- Closes the rear of a servo motor; carries its rear bearing, encoder and encoder cover.
- Datum: shaft axis and the housing's rear face. Angles run anticlockwise from the right, seen from the shaft end.
- Housing: a cross, 129 over flats that are 84 wide; its corners are cut back to a 128 circle, so that the motor's mounting bolts pass. Bore 122 H6. M5 threads at 30, 120, 210 and 300° on a 135 circle; a 4 mm dowel at 240° on it stands out 2.2.
- Bearing 47 x 14: front face 7 ahead of the datum, free to slide. A spring in 2 mm behind it pushes with 155 N. Radial load 235 N.
- Encoder: two M3 seats, 32 above and below the axis, 16 behind.
- Cover: joint 5.5 behind, centred on 86.4, M4 screws at ±44 across and ±34 up. A 4 mm rib at its lowest point fixes its position. It seals on a flat gasket, 97 round, with a step 55 wide that reaches 46.5 up and a pad 44 wide that reaches 57.7 up.
- Live solder ends come to 1.6 ahead, and the windings to 6 ahead; keep 3 mm off both.
- The rotor, 72 across, ends 9 ahead. At the top a connector lies over the spigot's end, 5.6 ahead.
- Dust and water jets. 10,000 a year.

The shield needs a hub, two posts, a ring and bosses on a thin plate, and 10,000 a year pays for a die, so it is cast in A380. Only the working faces are machined.

The spigot (121.98) and bearing seat (47.02) are turned from the same side, which keeps the bearing in line with the housing. The seat's 0.02 of play lets the outer ring slide under its spring. A 2 mm groove in the spigot takes a 1.5 mm O-ring, squeezed to 1.2. The M5 holes lie outside that ring and need no seals.

The plate is 4 thick at the rim. Inside, it is dished to 1.5 behind the joint, which leaves 3.1 to the solder ends. The cover's M4 holes need more depth than that, so they run into bosses. They have flat ends, 1.1 short of the boss end. A common drill's 118° point would go 1.0 deeper and leave 0.1, which can break through and let water in, so a note in the model asks for a flat-ended drill, which leaves the whole 1.1. Longer bosses won't do, as these already end 3 from the windings. The cover's pilot ring has a 5 mm gap at the bottom for the 4 mm rib.

The model, in build123d:

```python
"""Rear shield. Z runs along the shaft toward its driving end, Y up; the housing's rear face, the datum, is at z = -115."""

import functools
import math
from build123d import *

TAP_DRILL = {3: 2.5, 4: 3.3, 5: 4.2, 6: 5.0}
CLEAR = {3: 3.4, 4: 4.5, 5: 5.5}
LEAD_IN = 0.5
STOCK = 0.6  # on cast faces that are machined
DRAFT, CORE_DRAFT = 1.5, 2.5
GASKET_GAP = 0.8
GROOVE_W = 2.0
GROOVE_DEEP = 1.2
SPIGOT_PLAY = 0.02  # on the diameter, in the smallest H6 bore; it keeps the bearing in line with the housing
FLANGE = 130
FRAME_PCD = 135
FRONT_SCREW_ANGLE, REAR_SCREW_ANGLE = 60, 30
BODY, ARM, BODY_R, BLEND_R = 129, 84, 64, 6
HOUSING_REAR = -115
TIP_R = 0.4  # half the radius on the outline's outer corners
STATOR_BORE = 122
DOWEL_SLIP = 4.2
DOWEL_SINK = 2.8
REAR_PLATE_Z, REAR_PAD_Z = -119, -120.5
REAR_SPIGOT_IN, REAR_SPIGOT_L, REAR_GROOVE_AT, REAR_DISH_Z = 57.5, 5, 1, -116.5
REAR_HUB_R, REAR_HUB_FRONT, REAR_HUB_BACK, REAR_HOLE_D = 29, -107, -126.5, 30
COVER_PILOT_D, COVER_PILOT_H, COVER_PILOT_T = 86.4, 3.5, 3
POST_Y, POST_D, POST_Z = 32, 8, -131  # encoder seats
COVER_BOSS_D, COVER_BOSS_Z, COVER_THREAD, COVER_DRILL = 8.6, -112, 6.3, 7.4
COVER_KEY_IN = 41
COVER_KEY_GAP = 5
POST_THREAD, POST_DRILL = 6.6, 8
BAND_R = 48.5
STEP_W, STEP_TOP, PAD_W = 54, 46, 43
LUG_X = 44
LUG_Y = 34
LUG_D = 10
SOCKET_H = 22
SIGNAL_TOP = 79
PAD_TOP = SIGNAL_TOP - SOCKET_H - GASKET_GAP
REAR_BEARING, REAR_BEARING_Z = (20, 47, 14), -108  # 6204
WAVE_ROOM = 2


def polar(r, angle):
    return r * math.cos(math.radians(angle)), r * math.sin(math.radians(angle))


def circle_of(pcd, first, count=4):
    return [polar(pcd / 2, first + k * 360 / count) for k in range(count)]


def corners(x, y):
    return [(x, y), (-x, y), (-x, -y), (x, -y)]


FRONT_SCREWS = circle_of(FRAME_PCD, FRONT_SCREW_ANGLE)
REAR_SCREWS = circle_of(FRAME_PCD, REAR_SCREW_ANGLE)
REAR_DOWEL = FRONT_SCREWS[2]
COVER_SCREWS = corners(LUG_X, LUG_Y)
POSTS = [(0, POST_Y), (0, -POST_Y)]
REAR_BEARING_BACK = REAR_BEARING_Z - REAR_BEARING[2]
REAR_FLOOR_Z = REAR_BEARING_BACK - WAVE_ROOM


def spigot(bore, face, length, groove_at, way):
    """A spigot with its O-ring groove, from its shoulder to its end."""
    r = (bore - SPIGOT_PLAY) / 2
    floor, near, far, end = bore / 2 - GROOVE_DEEP, face + way * groove_at, face + way * (groove_at + GROOVE_W), face + way * length
    return [(r, face), (r, near), (floor, near), (floor, far), (r, far), (r, end - way * LEAD_IN), (r - LEAD_IN, end)]


REAR_SPIGOT = spigot(STATOR_BORE, HOUSING_REAR, REAR_SPIGOT_L, REAR_GROOVE_AT, 1)
REAR_SEAT_D = REAR_BEARING[1] + 0.02  # G6: the outer ring slides as the shaft warms
REAR_SEAT = [(REAR_SEAT_D / 2 + LEAD_IN, REAR_HUB_FRONT), (REAR_SEAT_D / 2, REAR_HUB_FRONT - LEAD_IN), (REAR_SEAT_D / 2, REAR_FLOOR_Z),
             (REAR_HOLE_D / 2, REAR_FLOOR_Z), (REAR_HOLE_D / 2, REAR_HUB_BACK)]


def half_section(points):
    """A closed contour of (radius, z), to be revolved about Z."""
    with BuildSketch(Plane.XZ) as s:
        Polygon(*points, align=None)
    return s.sketch


def lean(depth, angle):
    return abs(depth) * math.tan(math.radians(angle))


def discs(points, d, z):
    with BuildSketch(Plane.XY.offset(z)) as s:
        with Locations(*points):
            Circle(d / 2)
    return s.sketch


def drilled(d, depth, core=None, core_depth=None):
    """A hole down from z = 0: d wide to depth, then the drill's bore to core_depth, with its point."""
    core, core_depth = core or d, core_depth or depth
    steps = [(d / 2, -depth), (core / 2, -depth), (core / 2, -core_depth)] if core != d else [(d / 2, -depth)]
    with BuildPart() as p:
        revolve(half_section([(0, 0), (d / 2, 0), *steps, (0, -core_depth - lean(core / 2, 20))]), Axis.Z)
    return p.part


def body_outline(across, z):
    """The body's cross: four flat sides, and corners relieved for the mounting bolts."""
    with BuildSketch(Plane.XY.offset(z)) as s:
        Rectangle(across, ARM)
        Rectangle(ARM, across)
        Circle(BODY_R)
        fillet([v for v in s.vertices() if math.hypot(v.X, v.Y) < BODY_R + 1], BLEND_R)
        fillet([v for v in s.vertices() if max(abs(v.X), abs(v.Y)) > across / 2 - 0.01], 2 * TIP_R)
    return s.sketch


def cover_flange(z):
    """Where the cover meets the rear shield: band, pad and four lugs."""
    with BuildSketch(Plane.XY.offset(z)) as s:
        Circle(BAND_R)
        Rectangle(STEP_W + 1, STEP_TOP + 0.5, align=(Align.CENTER, Align.MIN))
        Rectangle(PAD_W + 1, PAD_TOP + 1.5, align=(Align.CENTER, Align.MIN))
        for way in (1, -1):
            SlotCenterPoint((0, 0), (LUG_X, way * LUG_Y), LUG_D + 2)
        fillet([v for v in s.vertices() if abs(math.hypot(abs(v.X) - LUG_X, abs(v.Y) - LUG_Y) - (LUG_D + 2) / 2) > 0.01], 1.5)
    return s.sketch


@functools.cache
def rear_shield_casting():
    face, spigot_end, hub_end = HOUSING_REAR + STOCK, HOUSING_REAR + REAR_SPIGOT_L + STOCK, REAR_HUB_FRONT + STOCK
    pad, pilot_end = REAR_PAD_Z - STOCK, REAR_PAD_Z - COVER_PILOT_H
    with BuildPart() as p:
        # plate, and the pad for the cover
        extrude(body_outline(BODY, face), amount=REAR_PLATE_Z - face, taper=DRAFT)
        extrude(cover_flange(REAR_PLATE_Z), amount=pad - REAR_PLATE_Z, taper=DRAFT * 2)
        # spigot and dished inside
        outside = STATOR_BORE / 2 + STOCK
        revolve(half_section([(0, face), (outside + 0.2, face), (outside, spigot_end), (0, spigot_end)]), Axis.Z)
        revolve(half_section([(0, REAR_DISH_Z), (REAR_SPIGOT_IN - 0.3, REAR_DISH_Z), (REAR_SPIGOT_IN + 0.2, spigot_end), (0, spigot_end)]), Axis.Z, mode=Mode.SUBTRACT)
        extrude(discs(COVER_SCREWS, COVER_BOSS_D, REAR_DISH_Z), amount=COVER_BOSS_Z - REAR_DISH_Z, taper=CORE_DRAFT)
        # bearing hub, through the plate
        revolve(half_section([(0, hub_end), (REAR_HUB_R - 0.5, hub_end), (REAR_HUB_R, REAR_DISH_Z), (REAR_HUB_R, pad),
                              (REAR_HUB_R - 0.5, REAR_HUB_BACK), (0, REAR_HUB_BACK)]), Axis.Z)
        # pilot for the cover with the gap for its key, and two posts for the encoder
        inside, pilot = COVER_PILOT_D / 2 - COVER_PILOT_T, COVER_PILOT_D / 2 + STOCK
        revolve(half_section([(inside, pad), (pilot + 0.2, pad), (pilot, pilot_end), (inside + 0.3, pilot_end)]), Axis.Z)
        with BuildSketch(Plane.XY.offset(pad)):
            with Locations((0, -COVER_KEY_IN)):
                Rectangle(COVER_KEY_GAP, 3 * COVER_PILOT_T)
        extrude(amount=pilot_end - pad, taper=-CORE_DRAFT, mode=Mode.SUBTRACT)
        with BuildSketch(Plane.XY.offset(pad)):
            with Locations(*[(x, y - math.copysign(2, y)) for x, y in POSTS]):
                SlotCenterToCenter(4, POST_D + 0.6, rotation=90)
        extrude(amount=POST_Z - STOCK - pad, taper=CORE_DRAFT)
        # cored bore
        seat, hole = REAR_SEAT_D / 2 - STOCK, REAR_HOLE_D / 2 - STOCK
        revolve(half_section([(0, hub_end), (seat + 0.2, hub_end), (seat - 0.4, REAR_FLOOR_Z + STOCK), (hole, REAR_FLOOR_Z + STOCK),
                              (hole - 0.3, REAR_HUB_BACK), (0, REAR_HUB_BACK)]), Axis.Z, mode=Mode.SUBTRACT)
    return p.part


far, above, below, end = FLANGE, REAR_HUB_FRONT + 2, POST_Z - 2, REAR_SPIGOT[-1][1]
pilot, pilot_end = COVER_PILOT_D / 2, REAR_PAD_Z - COVER_PILOT_H
post = drilled(3, POST_THREAD, TAP_DRILL[3], POST_DRILL)
with BuildPart() as p:
    add(rear_shield_casting())
    # turned: joint face, spigot and bearing seat; the cover's pad and pilot, the encoder's posts
    revolve(half_section([(far, above), (far, HOUSING_REAR), *REAR_SPIGOT, (REAR_HUB_R + 2, end), (REAR_HUB_R + 2, REAR_HUB_FRONT),
                          *REAR_SEAT, (0, REAR_HUB_BACK), (0, above)]), Axis.Z, mode=Mode.SUBTRACT)
    revolve(half_section([(far, below), (far, REAR_PAD_Z), (pilot, REAR_PAD_Z), (pilot, pilot_end + LEAD_IN), (pilot - LEAD_IN, pilot_end),
                          (pilot - LEAD_IN, POST_Z), (0, POST_Z), (0, below)]), Axis.Z, mode=Mode.SUBTRACT)
    # frame screws, cover screws, encoder screws, dowel
    extrude(discs(REAR_SCREWS, CLEAR[5], HOUSING_REAR), amount=REAR_PLATE_Z - HOUSING_REAR, mode=Mode.SUBTRACT)
    extrude(discs(COVER_SCREWS, 4, REAR_PAD_Z), amount=COVER_THREAD, mode=Mode.SUBTRACT)
    extrude(discs(COVER_SCREWS, TAP_DRILL[4], REAR_PAD_Z), amount=COVER_DRILL, mode=Mode.SUBTRACT)  # flat-ended drill: a 118 degree point would leave 0.1 of the boss
    with Locations(*[Location((x, y, POST_Z), (180, 0, 0)) for x, y in POSTS]):
        add(post, mode=Mode.SUBTRACT)
    extrude(discs([REAR_DOWEL], DOWEL_SLIP, HOUSING_REAR), amount=-DOWEL_SINK, mode=Mode.SUBTRACT)

result = p.part
```
